Job: close the rear air chamber of a small swing drive, hold the rear bearing and take both air hoses. Measure from the joint face, Z forward, Y up; mm.

- Body in front: 29.4 across; its 21.17 spigot with O-ring enters to Z −3.6 and is clamped on a flat wall, where a seal slides at 8.6 diameter. Dowel 2, 25.4 circle, 210°, reaches Z −3.55.
- Shaft: at most 4.3 across from the wall back, ends at Z −10.9.
- Bearing 4 × 9 × 4 from Z −5.3 to −9.3, fitted from behind; inner ring 5.2 across. A retaining ring, 8.2 across, turns behind it to Z −10.
- Four M2 screws, 25 circle, at 0/90/180/270°: heads 3.8 × 2, seated at Z −8, not proud.
- Two M3 ports from behind at (±8, −3), 5.5 sealing rings, leading to 1.2 air holes in the body.
- 8 bar; rear face no further than Z −13; light; 1,500 yearly.

The main diameters share the shaft's axis, so this is a turned part in 6061-T6, finished on the mill and anodised for the sliding seal. At 1,500 a year bar needs no die.

An 11 mm length covers the shaft end and retaining ring and puts the screw heads 1 mm below the rear face. Their notches are 4.5 mm wide, 3 mm deep and open to the side, so a cutter can run in from outside.

The front recess is 21.2 mm across and 3.6 mm deep. Its floor closes the chamber, pierced by a 5.5 mm passage that clears the shaft by 0.6 mm and stays inside the seal's track. The bearing seat, 8.99 mm for a light press, runs 5.7 mm deep from behind. A 7.6 mm relief frees the inner ring and leaves a 1.3 mm web to the chamber.

Each port has 4.5 mm of thread in a core hole 5.5 mm deep, then narrows to 1.2 mm. The rear face stays flat round it for the sealing ring.

The model, in CadQuery:

```python
"""Rear housing. Origin on the joint face."""

import math
import cadquery as cq

HOLE_EDGE = 0.1
LEAD_IN = 0.3
BODY_D = 29.4
REAR_L = 11
NOTCH_W, NOTCH_L, NOTCH_EDGE = 4.5, 3, 0.15
NOTCH_MOUTH = math.sqrt(BODY_D**2 - NOTCH_W**2) / 2 - NOTCH_EDGE
SCREWS, SCREW_CIRCLE = 4, 25
SCREW_HOLE_D = 2.2
PITCH = {2: 0.4, 3: 0.5}
PASSAGE_D = 5.5
PILOT_D = 21.2
PILOT_L = 3.6
PIN_EDGE = 0.2
DOWEL_CIRCLE = 25.4
DOWEL_ANGLE = 210
DOWEL_HOLE_D = 2.1
DOWEL_HOLE_L = 3.8
PORT_M, PORT_PITCH, PORT_DOWN = 3, 16, 3
PORT_THREAD_L, PORT_CORE_L = 4.5, 5.5
AIR_D = 1.2
REAR_BEARING = (4, 9, 4, 5.2, 7.4, 8.2)  # 684-2RS
SEAT_PRESS = 0.01
REAR_SEAT_D = REAR_BEARING[1] - SEAT_PRESS
REAR_RELIEF_D = 7.6
RELIEF_L = 0.4
REAR_SEAT_L = 5.7


def polar(diameter, angle):
    return (diameter / 2 * math.cos(math.radians(angle)), diameter / 2 * math.sin(math.radians(angle)))


SCREW_PLACES = [polar(SCREW_CIRCLE, k * 360 / SCREWS) for k in range(SCREWS)]
DOWEL_PLACE = polar(DOWEL_CIRCLE, DOWEL_ANGLE)
PORT_PLACES = [(way * PORT_PITCH / 2, -PORT_DOWN) for way in (1, -1)]

JOINT_FACE = cq.Workplane("XY")
# Looks out of the rear end, with y kept upward
REAR_FACE = cq.Workplane(cq.Plane(origin=(0, 0, -REAR_L), xDir=(-1, 0, 0), normal=(0, 0, -1)))

# The turned body: outer wall, bearing seat and relief, shaft passage,
# and the pilot recess, whose floor is the rear chamber's wall
part = (
    cq.Workplane("XZ")
    .polyline(
        [
            (BODY_D / 2 - HOLE_EDGE, 0),
            (BODY_D / 2, -HOLE_EDGE),
            (BODY_D / 2, -REAR_L + HOLE_EDGE),
            (BODY_D / 2 - HOLE_EDGE, -REAR_L),
            (REAR_SEAT_D / 2 + LEAD_IN, -REAR_L),
            (REAR_SEAT_D / 2, -REAR_L + LEAD_IN),
            (REAR_SEAT_D / 2, -REAR_L + REAR_SEAT_L),
            (REAR_RELIEF_D / 2, -REAR_L + REAR_SEAT_L),
            (REAR_RELIEF_D / 2, -REAR_L + REAR_SEAT_L + RELIEF_L),
            (PASSAGE_D / 2, -REAR_L + REAR_SEAT_L + RELIEF_L),
            (PASSAGE_D / 2, -PILOT_L),
            (PILOT_D / 2, -PILOT_L),
            (PILOT_D / 2, -LEAD_IN),
            (PILOT_D / 2 + LEAD_IN, 0),
        ]
    )
    .close()
    .revolve(360, (0, 0), (0, 1))
)

# Dowel hole
part = (
    part.copyWorkplane(JOINT_FACE)
    .pushPoints([DOWEL_PLACE])
    .cskHole(DOWEL_HOLE_D, DOWEL_HOLE_D + 2 * PIN_EDGE, 90, DOWEL_HOLE_L)
)

# Air ports
part = (
    part.copyWorkplane(REAR_FACE)
    .pushPoints(PORT_PLACES)
    .cskHole(PORT_M, PORT_M + 2 * HOLE_EDGE, 90, PORT_THREAD_L)
    .pushPoints(PORT_PLACES)
    .hole(PORT_M - PITCH[PORT_M], PORT_CORE_L)
    .pushPoints(PORT_PLACES)
    .hole(AIR_D)
)

# Open notches for the screw heads
# Their mouths are broken where they meet the outer wall
notch = (
    cq.Workplane("XY", origin=(0, 0, -REAR_L))
    .moveTo(SCREW_CIRCLE / 2, -NOTCH_W / 2)
    .lineTo(NOTCH_MOUTH, -NOTCH_W / 2)
    .lineTo(NOTCH_MOUTH + NOTCH_W / 2, -NOTCH_W)
    .lineTo(NOTCH_MOUTH + NOTCH_W / 2, NOTCH_W)
    .lineTo(NOTCH_MOUTH, NOTCH_W / 2)
    .lineTo(SCREW_CIRCLE / 2, NOTCH_W / 2)
    .threePointArc((SCREW_CIRCLE / 2 - NOTCH_W / 2, 0), (SCREW_CIRCLE / 2, -NOTCH_W / 2))
    .close()
    .extrude(NOTCH_L)
)
for k in range(SCREWS):
    part = part.cut(notch.rotate((0, 0, 0), (0, 0, 1), k * 360 / SCREWS))

# Screw holes
part = (
    part.copyWorkplane(JOINT_FACE)
    .pushPoints(SCREW_PLACES)
    .cskHole(SCREW_HOLE_D, SCREW_HOLE_D + 2 * HOLE_EDGE, 90)
)

result = part
```
